- Mounts a small gearmotor on the plastic body of a seed meter.
- Datum: the output shaft's axis; x across, y up.
- Gearmotor: 37 mm across, its middle at (0, 7), with a boss 12 mm across and 6 mm high round the shaft. Its face has six M3 threads on a 31 mm circle round its middle, the first straight up. They are 3 mm deep, with gears right behind.
- The body offers three posts, 8 mm across, at (−24, 7), (24, 7) and (0, −19), for 2.9 mm tapping screws.
- Torque: 1.2 N·m at stall. The motor weighs 177 g and hangs level from its face; landings reach 3 g.
- Room: 38 mm from the shaft in every direction.
- Damp and dusty. 150 a year.

Motor screws and post screws face opposite ways and lie on different circles, so a flat plate between them is the simplest link. I cut it by laser from 5052 sheet, then tumble and anodise it.

The thickness comes from the motor's shallow threads. With an M3 × 5 screw, 2.5 mm of plate leaves 2.5 mm of thread, short of the gears. With a 1.5 mm plate the same screw would run into them.

Three of the six threads are enough: at (0, 22.5) and (±13.4, −0.75), between the posts, so the motor screws' heads clear the posts. At stall the posts share 1.2 / 0.069 = 17 N each, which is little for this sheet.

The 12.4 mm centre hole clears the boss by 0.2 mm all round. The outline is a rounded five-sided shape drawn round the six screws.

CAD program (OpenSCAD, mm):

```openscad
// Gearmotor plate.

$fn = 96;

M3_CLEAR = 3.4;
GEARMOTOR_PLATE_T = 2.5;
GEARMOTOR_OFF = 7;    // shaft from the gearbox's middle
GEARMOTOR_BOSS = 12;  // boss round the shaft, diameter
GEARMOTOR_RING = 31;  // circle of the six M3 threads, diameter
GEARMOTOR_POSTS = [[-24, 7], [24, 7], [0, -19]];

function polar(radius, angle) = [radius * cos(angle), radius * sin(angle)];

function around(radius, count, start = 0) =
    [for (k = [0 : count - 1]) polar(radius, start + 360 * k / count)];

GEARMOTOR_HOLES = [for (p = around(GEARMOTOR_RING / 2, 3, 90)) p + [0, GEARMOTOR_OFF]];

module plate() {
    linear_extrude(GEARMOTOR_PLATE_T)
        difference() {
            offset(r = 5)
                offset(delta = -5)
                    polygon([[-34, 9], [0, -27], [34, 9], [6, 28], [-6, 28]]);
            circle(GEARMOTOR_BOSS / 2 + 0.2);
            for (p = concat(GEARMOTOR_POSTS, GEARMOTOR_HOLES))
                translate(p)
                    circle(M3_CLEAR / 2);
        }
}

plate();
```
